We need the floor that carries the neck of a small toy robot. Measure from the centre of its top face: x right, y rear, z up.

It is held between two side plates whose inner faces stand at x ±19.3. Each has a level groove 1.5 mm high, just below z 0, from y −8.5 to 8.5 on the left and to 3 on the right. Bosses on the plates reach in to x ±15.2 fore and aft of that. Front and rear covers close the body at y ±20. The motor fills the quarter beyond x 1.3 and y 7.7.

The neck ends in a plug at the centre, 5.6 mm across with side flats 4.2 apart and 8.3 long. Each flat has a notch 0.35 deep, its floor from 6.6 to 7.05 below z 0; its sides slope out to a mouth from 6.08 to 7.22. The plug must not turn, must hold when the 130 g robot is lifted by its head, and must come out at a firm pull.

Two 0.9 mm leads leave rearward at x −6, through a notch in the rear cover with its floor at z 0, and must resist a tug. 200,000 a year.

The deck has to slide into two grooves, dodge the bosses and the motor, and grip a plug. It is a 1.5 mm ABS plate, injection moulded. Its body is 30 mm wide to pass the bosses, and tongues 38.5 mm across enter the grooves. One rear corner is cut away for the motor.

The plug's socket reaches 7.6 mm below the top face with 1.1 mm walls, and its flats stop the neck from turning. One flat is cut free as a finger with a 0.3 mm barb that drops into the plug's notch. Bending it 0.3 mm over 5.2 mm strains it 1.5 x 1.1 x 0.3 / 5.2² = 1.8%, which ABS stands for a joint opened now and then. The barb leads in at 30 degrees and catches at 35, which holds a lift and still lets go. ABS rubs on ABS at about 0.6, and 1 - 0.6 x tan 60° is below zero, so a catch of 60 degrees would lock and a hard pull would break it. The finger also tips the catch as it bends, by 1.5 x 0.3 / 5.2 = 0.087, or 5 degrees. The pull bears on the barb 0.55 mm inside the finger's middle, too, and so bends the finger back in with 1.5 x 0.55 / 5.2 = 0.16 of itself. The barb thus locks once the angles of catch and friction add up to 81 degrees, whose tangent is 1 / 0.16. A catch of 45 would work at 50 and lock at a friction of tan 31° = 0.60; one of 35 works at 40 and locks only at tan 41° = 0.87. It runs from 6.74 to 7.17 mm below the top face, which fits the plug's notch. The bent finger presses with 2200 x 2.5 x 1.1³ x 0.3 / (4 x 5.2³) = 3.9 N, and the pull on the barb is (0.6 + 0.84) / (1 - 0.6 x 0.84) = 2.9 times what presses there. With the pull's own share, the barb lets go at about 3.9 x 2.9 / (1 - 0.16 x 2.9) = 21 N. The plug's far flat, pressed with 3.9 + 0.16 x 21 = 7.3 N, rubs with 0.6 x 7.3 = 4 N more, so the neck comes out at about 25 N, well over the robot's weight of 1.3 N. The finger tapers at 4 degrees so that the mould halves can shut beside it without a slide.

Two posts leave 1.6 mm for leads that together measure 1.8, and so pinch them.

The part in FreeCAD (millimetres):

```python
"""Deck. z = 0 is its top. The neck plugs into the middle; one flat of the socket is a finger that latches it."""

import math
import FreeCAD as App
import Part
from FreeCAD import Vector

DRAFT = 0.6
SHUT_OFF = 4  # the lean of a window's edge along which the mould's halves shut on each other
WALL = 1.5
END_PLAY = 0.2
LEAD_IN = 0.3
PLUG, PLUG_FLATS = 5.6, 4.2  # the neck's plug; the flats clock it in the deck
SLOT = 1.0
BODY_X = 20.8
BODY_Y = 20.0
INNER_X = BODY_X - WALL
BOSS_X = 15.2
DECK_TONGUE = 10.5
DECK_SOCKET_DEPTH, DECK_SOCKET_WALL = 7.6, 1.1
LATCH_WIDTH, LATCH_DEPTH, LATCH_CATCH = 2.9, 7.0, 0.3  # the tapered finger in the deck's socket that keeps the neck; the width is at its root
DECK_NOTCH = (0.8, 6.6)  # for the motor's tail
LEAD_GRIP, LEAD_GRIP_POST, LEAD_GRIP_HEIGHT, LEAD = (-6.0, 17.5), 2.2, 3.5, 0.9  # two posts that pinch the leads and aim them through the rear cover's notch


def drafted_panel(u0, u1, v, start, end, angle=DRAFT):
    """A block from u0 to u1 in x and -v to v in y: true to size at start, its sides leaning in toward end."""
    height = abs(end - start)
    inset = height * math.tan(math.radians(angle))
    block = Part.makeWedge(u0, 0, -v, -v + inset, u0 + inset, u1, height, v, v - inset, u1 - inset)
    block.rotate(Vector(0, 0, 0), Vector(1, 0, 0), 90 if end > start else -90)
    block.translate(Vector(0, 0, start))
    return block


def drafted_spot(x, y, d, start, end, angle=DRAFT):
    """A round post: true to size at start, leaning in toward end."""
    height = abs(end - start)
    inset = height * math.tan(math.radians(angle))
    return Part.makeCone(d / 2, d / 2 - inset, height, Vector(x, y, start), Vector(0, 0, 1 if end > start else -1))


def drafted_plug(grow, start, end, angle=DRAFT):
    """The neck's plug, its flats square to x."""
    flat = PLUG_FLATS / 2 + grow
    body = drafted_spot(0, 0, PLUG + 2 * grow, start, end, angle)
    return body.common(drafted_panel(-flat, flat, PLUG, start, end, angle))


def latch(width):
    """The barb on the socket's flat at -x: a lead-in of 30 degrees above, a catch of 35 below, which lets go at a firm pull."""
    flat, tip = -PLUG_FLATS / 2, LATCH_CATCH - PLUG_FLATS / 2
    ramp, catch = (LATCH_CATCH / math.tan(math.radians(a)) for a in (30, 35))
    above, below = 0.3 - LATCH_DEPTH, catch - 0.17 - LATCH_DEPTH  # the catch ends 0.05 inside the mouth of the plug's notch
    side_view = [(flat - 0.3, above + ramp), (flat, above + ramp), (tip, above), (tip, below), (flat, below - catch), (flat - 0.3, below - catch)]
    points = [Vector(x, -width / 2, z) for x, z in side_view]
    return Part.Face(Part.makePolygon(points + points[:1])).extrude(Vector(0, width, 0))


narrow, wide, end, slit = BOSS_X - END_PLAY, INNER_X - 0.05, BODY_Y - 0.05, LATCH_WIDTH / 2 + SLOT + 0.1
tongue = DECK_TONGUE - 2
outline = [
    (-narrow, -end),
    (narrow, -end),
    (narrow, -tongue),
    (wide, -tongue),
    (wide, DECK_NOTCH[1]),
    DECK_NOTCH,
    (DECK_NOTCH[0], end),
    (-narrow, end),
    (-narrow, tongue),
    (-wide, tongue),
    (-wide, -tongue),
    (-narrow, -tongue),
]
points = [Vector(x, y, 0) for x, y in outline]
deck = Part.Face(Part.makePolygon(points + points[:1])).extrude(Vector(0, 0, -WALL))

deck = deck.fuse(drafted_plug(DECK_SOCKET_WALL, -WALL, -DECK_SOCKET_DEPTH)).removeSplitter()
bore = Part.makeCylinder(PLUG / 2, DECK_SOCKET_DEPTH, Vector(0, 0, -DECK_SOCKET_DEPTH))
bore = bore.common(Part.makeBox(PLUG_FLATS, 2 * PLUG, DECK_SOCKET_DEPTH, Vector(-PLUG_FLATS / 2, -PLUG, -DECK_SOCKET_DEPTH)))
deck = deck.cut(bore)
deck = deck.cut(drafted_plug(LEAD_IN, 0, -LEAD_IN, 45))
deck = deck.fuse(latch(LATCH_WIDTH)).removeSplitter()

finger = drafted_panel(-PLUG - 1, 0, LATCH_WIDTH / 2, -WALL, -DECK_SOCKET_DEPTH, SHUT_OFF)
deck = deck.cut(drafted_panel(-PLUG, -1, slit, -DECK_SOCKET_DEPTH, -WALL).cut(finger))

for side in (-1, 1):
    x = LEAD_GRIP[0] + side * (LEAD + LEAD_GRIP_POST / 2 - 0.1)
    deck = deck.fuse(drafted_spot(x, LEAD_GRIP[1], LEAD_GRIP_POST, 0, LEAD_GRIP_HEIGHT))

result = deck.removeSplitter()
Part.show(result)
```
